A foil pouch cell rides under the circuit board of an insect's backpack, and its lower side needs a skin against scuffing. The cell is 29 mm long. Its underside is flat and 15.3 mm wide, and along both long sides a sealed seam folds up 3.3 mm high, leaning outward by 17°, with a 0.3 mm radius at the foot. A foam pad of 19 × 13 mm sticks to the underside and is pulled with 0.6 N whenever the pack is removed. The wrapped cell should stay under 20 mm wide and gain hardly any mass. Output is 20 a year.

The skin has to follow the cell, insulate it and weigh almost nothing. Polyester tape 0.1 mm thick, with adhesive on the cell's side only, does this at about 0.09 g (22 × 29 × 0.1 mm at 1.38 g/cm³).

One strip covers the full 29 mm length. It runs across the 15.3 mm underside, round the 0.3 mm feet and up the outside of both seams to their tops. The wrapped cell is then 17.5 mm wide. Carrying the tape up the seams guards them too, but takes no share of the foam pad's pull: tape this thin passes it straight to the foil above the pad. There 0.6 N over 19 × 13 mm is only 0.0024 N/mm². Even if the pack is tipped off and all of it pulls at one 13 mm edge, that is 0.05 N per mm of width, and polyester tape commonly holds several times as much.

The ends stay open: there are no end flaps to crease. The blank is a plain rectangle, laser-cut and folded by hand on the cell itself.

CAD program (FreeCAD, mm):

```python
"""Lower wrap. Under the cell and up the outside of both seams."""

import FreeCAD as App
import Part
from FreeCAD import Vector
from math import cos, radians, sin, tan

FILM_T = 0.1  # the yellow tape in which the cell is wrapped
CELL_L = 29.0
CELL_W = 14.8
SEAM_H, SEAM_T, SEAM_FLARE, SEAM_BEND = 3.3, 0.35, 17, 0.3  # the side seams, folded up and flaring by so many degrees
SEAM_FOOT = (CELL_W / 2 + SEAM_T - FILM_T, 0)
SEAM_TOP = (SEAM_FOOT[0] + SEAM_H * tan(radians(SEAM_FLARE)), SEAM_H)

# centre of the bend at the foot of the seam
BEND_Y = SEAM_FOOT[0] - SEAM_BEND * tan(radians((90 - SEAM_FLARE) / 2))


def half_points(offset):
    """Start, middle and end of the bend, then the top of the seam, on the +Y side."""
    points = []
    for angle in (-90, -(90 + SEAM_FLARE) / 2, -SEAM_FLARE):
        a = radians(angle)
        r = SEAM_BEND + offset
        points.append(Vector(0, BEND_Y + r * cos(a), SEAM_BEND + r * sin(a)))
    a = radians(-SEAM_FLARE)
    points.append(Vector(0, SEAM_TOP[0] + offset * cos(a), SEAM_TOP[1] + offset * sin(a)))
    return points


def flip(p):
    return Vector(p.x, -p.y, p.z)


start, middle, end, top = half_points(0)
out_start, out_middle, out_end, out_top = half_points(FILM_T)

profile = Part.Face(Part.Wire([
    # inside, from the -Y seam to the +Y seam
    Part.LineSegment(flip(top), flip(end)).toShape(),
    Part.Arc(flip(end), flip(middle), flip(start)).toShape(),
    Part.LineSegment(flip(start), start).toShape(),
    Part.Arc(start, middle, end).toShape(),
    Part.LineSegment(end, top).toShape(),
    Part.LineSegment(top, out_top).toShape(),
    # outside, and back
    Part.LineSegment(out_top, out_end).toShape(),
    Part.Arc(out_end, out_middle, out_start).toShape(),
    Part.LineSegment(out_start, flip(out_start)).toShape(),
    Part.Arc(flip(out_start), flip(out_middle), flip(out_end)).toShape(),
    Part.LineSegment(flip(out_end), flip(out_top)).toShape(),
    Part.LineSegment(flip(out_top), flip(top)).toShape(),
]))

result = profile.extrude(Vector(CELL_L, 0, 0))
Part.show(result)
```
